Carousel and plate lift share this deck, 150 a year. In mm from the carousel axis (x right, y back), heights above the tray's rims, which carry it:
- Tray: x -257/318, back y 342; M4 at (-246/307, -51/300). Front cover: y -62.4.
- Bearing below: eight M4 on 83 circle, 515 N; seal 72 across. Sag reduces the shovel's 1.5 clearance.
- Beam below, 12 x 60: M4 at (-219.5/-54.5/115.5/280.5, -55). Station: M4 at (177/287, 330.5).
- Platter: 510 across, underside 15 up; index sensor, 8 high, at (89, 226), top 14 up. Belt motor: M5 at (-167, 301), (-135, 317).
- Lift: M5 at (278, ±7.5), (277, 104/124); motor below at (276, 150), boss 22.
- Handler sinks through: 104 round at (232, 249), arm x 237/253 from y 102, lift plate x 242/252 from y 98.
- Hood's 18 wide flanges along both sides: M4 at (-246, 180/275), (307, 58/215).
- Cables: grommets for 20 holes in a 3 panel, at (278, 45), (-20, 305). Protective earth: tag below, M4 at (-150, 20).

Spills and ethanol occur.

Many positions have to agree on one flat face, so the deck is 10 mm 6061 plate, 575 x 403 mm, milled from the top and anodised. The coat insulates, so the underside is masked round the earth screw, where the tag must touch bare metal.

Thickness alone does not make it stiff enough. Between the tray's screws, 553 mm apart, it would sag 515 x 553³ / (48 x 69,000 x 33,600) = 0.8 mm, over half of the shovel's clearance. The beam under the front edge would hold the same load to 0.12 mm by itself, so the deck can stay thin.

A 72 mm bore takes the seal, and the bearing's eight M4 threads lie round it. The handler's opening follows the outline of what sinks through it, and comes within 2 mm of the arm.

Screws into tray and beam are countersunk, because the hood's flanges lie over three of the tray's four and the platter turns 5 mm above the deck. The index sensor is taller than that gap, so it lies in a bed 4 mm deep, which sets it 1 mm below the platter.

CAD program (CadQuery, mm):

```python
"""Deck; z = 0 is the ground under the feet, and the tray's rims lie at BASE_TOP."""

from math import cos, degrees, radians, sin
import cadquery as cq

LEFT = -257
RIGHT = 318
REAR = 342
MIDDLE = (LEFT + RIGHT) / 2
SHEET = 1.5  # thickness and inside bend radius
BEND = 2 * SHEET
BASE_TOP = 119
RIM_X = (LEFT + 11, RIGHT - 11)
DECK_EARTH = (-150, 20)
ANCHOR_T = 20
ANCHOR_HOLES = (-55, 55)
DECK_T, DECK_FRONT = 10, -61
DECK_TOP = BASE_TOP + DECK_T
DECK_SCREWS = [(x, y) for x in RIM_X for y in (DECK_FRONT + 10, REAR - 42)]
HOOD_SCREWS = [(RIM_X[0], 180), (RIM_X[0], 275), (RIM_X[1], 58), (RIM_X[1], 215)]
CABLE_HOLES, CABLE_HOLE_D, GROMMET_T, GROMMET_SEAT = [(278, 45), (-20, 305)], 20, 3, 28
BEAM_T = 12
BEAM_HOLES = (-250, -85, 85, 250)
BEAM_Y = DECK_FRONT + BEAM_T / 2
BEAM_SCREWS = [(MIDDLE + x, BEAM_Y) for x in BEAM_HOLES]
PLACES, STATION = 9, 47  # the handler serves the stacker at this angle
STEP = 360 / PLACES
PLATTER_T = 12
PLATTER_TOP = 146
PLATTER_Z = PLATTER_TOP - PLATTER_T
INDEX_R, INDEX_D = 243, 12
INDEX_ANGLE, INDEX_GAP = STATION + STEP / 2 + degrees(INDEX_D / 2 / INDEX_R), 1  # every stop is made on the edge of an index hole
BAR, BAR_L, BAR_HOLES, BAR_PLAY = 8, 40, (17, 31), 0.2  # square inductive sensors
MAIN_BEARING = (35, 95, 15, 66, 8, 45, 4, 83)
HUB_SEAL_D = 72
DRIVE_ANGLE = 116
DRIVE_R = 289
DRIVE_SCREW_X = 55
DRIVE_SCREW_PITCH = 36
NEMA17 = (42.3, 48, 31, 3, 22, 2, 8, 616)
POST_X = 278
POST_Y = 0
POST_SCREWS = (-7.5, 7.5)
SEAT_H = 1
COLUMN_X = POST_X - SEAT_H
COLUMN_Y = 116
COLUMN_SCREWS = (-12, 8)
LEAD_AT = (276, 150)
SWIVEL_R = 340
SWIVEL_AT = (SWIVEL_R * cos(radians(STATION)), SWIVEL_R * sin(radians(STATION)))
CLEAR = {2: 2.4, 3: 3.4, 4: 4.5, 5: 5.5}
COUNTERSINK = {3: 6.72, 4: 8.96}


def polar(r, angle):
    return r * cos(radians(angle)), r * sin(radians(angle))


def grid(dx, dy, at=(0, 0)):
    return [(at[0] + i * dx / 2, at[1] + j * dy / 2) for i in (-1, 1) for j in (-1, 1)]


def circle_of(d, count, start=0):
    return [polar(d / 2, start + k * 360 / count) for k in range(count)]


ANCHOR = (SWIVEL_AT[0], REAR - SHEET - ANCHOR_T / 2)
ANCHOR_SCREWS = [(ANCHOR[0] + x, ANCHOR[1]) for x in ANCHOR_HOLES]
DRIVE = cq.Location((0, 0, 0), (0, 0, 1), DRIVE_ANGLE) * cq.Location((DRIVE_R, 0, 0))
DRIVE_SCREWS = [(DRIVE * cq.Location((DRIVE_SCREW_X, k * DRIVE_SCREW_PITCH / 2, 0))).toTuple()[0][:2] for k in (-1, 1)]
TOWER_SCREWS = [(POST_X, POST_Y + y) for y in POST_SCREWS] + [(COLUMN_X, COLUMN_Y + y) for y in COLUMN_SCREWS]
WELL = [(176, 319), (176, 200), (230, 160), (230, 92), (255, 92), (255, 190), (296, 190), (296, 319)]  # the handler dives here

well = cq.Workplane("XY", origin=(0, 0, BASE_TOP)).polyline(WELL).close().extrude(DECK_T).edges("|Z").fillet(6)
index_slot = (
    cq.Workplane("XY", origin=(INDEX_R + BAR_L / 2, 0, PLATTER_Z - INDEX_GAP - BAR))
    .slot2D(BAR_L + 2 * BAR + BAR + BAR_PLAY, BAR + BAR_PLAY)
    .extrude(BAR)
)
# replaces the slot above; runs from 8.1 inside the index radius to 20.1 past the sensor's end, as room for its lead
index_slot = (
    cq.Workplane("XY", origin=(INDEX_R + (BAR_L / 2 + BAR / 2), 0, PLATTER_Z - INDEX_GAP - BAR))
    .slot2D(2 * (BAR_L / 2 + BAR) + BAR + BAR_PLAY, BAR + BAR_PLAY)
    .extrude(BAR)
    .rotate((0, 0, 0), (0, 0, 1), INDEX_ANGLE)
)

deck = (
    cq.Workplane("XY", origin=(MIDDLE, (DECK_FRONT + REAR) / 2, BASE_TOP))
    .rect(RIGHT - LEFT, REAR - DECK_FRONT)
    .extrude(DECK_T)
    .edges("|Z")
    .fillet(BEND)
    .cut(well)
)
for points, d in (([(0, 0)], HUB_SEAL_D), ([LEAD_AT], NEMA17[4] + 0.1), (grid(NEMA17[2], NEMA17[2], LEAD_AT), CLEAR[3]), (TOWER_SCREWS, CLEAR[5]),
                  (circle_of(MAIN_BEARING[7], MAIN_BEARING[4]) + HOOD_SCREWS, 4), (DRIVE_SCREWS, 5), ([polar(INDEX_R + x, INDEX_ANGLE) for x in BAR_HOLES], 3)):  # the last three are tapped
    deck = deck.faces(">Z").workplane(origin=(0, 0, 0)).pushPoints(points).hole(d)

result = (
    deck.faces(">Z").workplane(origin=(0, 0, 0))
    .pushPoints(CABLE_HOLES)
    .cboreHole(CABLE_HOLE_D, GROMMET_SEAT, DECK_T - GROMMET_T)
    .cut(index_slot)
    .faces(">Z").workplane(origin=(0, 0, 0))
    .pushPoints(DECK_SCREWS + BEAM_SCREWS + ANCHOR_SCREWS + [DECK_EARTH])
    .cskHole(CLEAR[4], COUNTERSINK[4], 90)
)
```
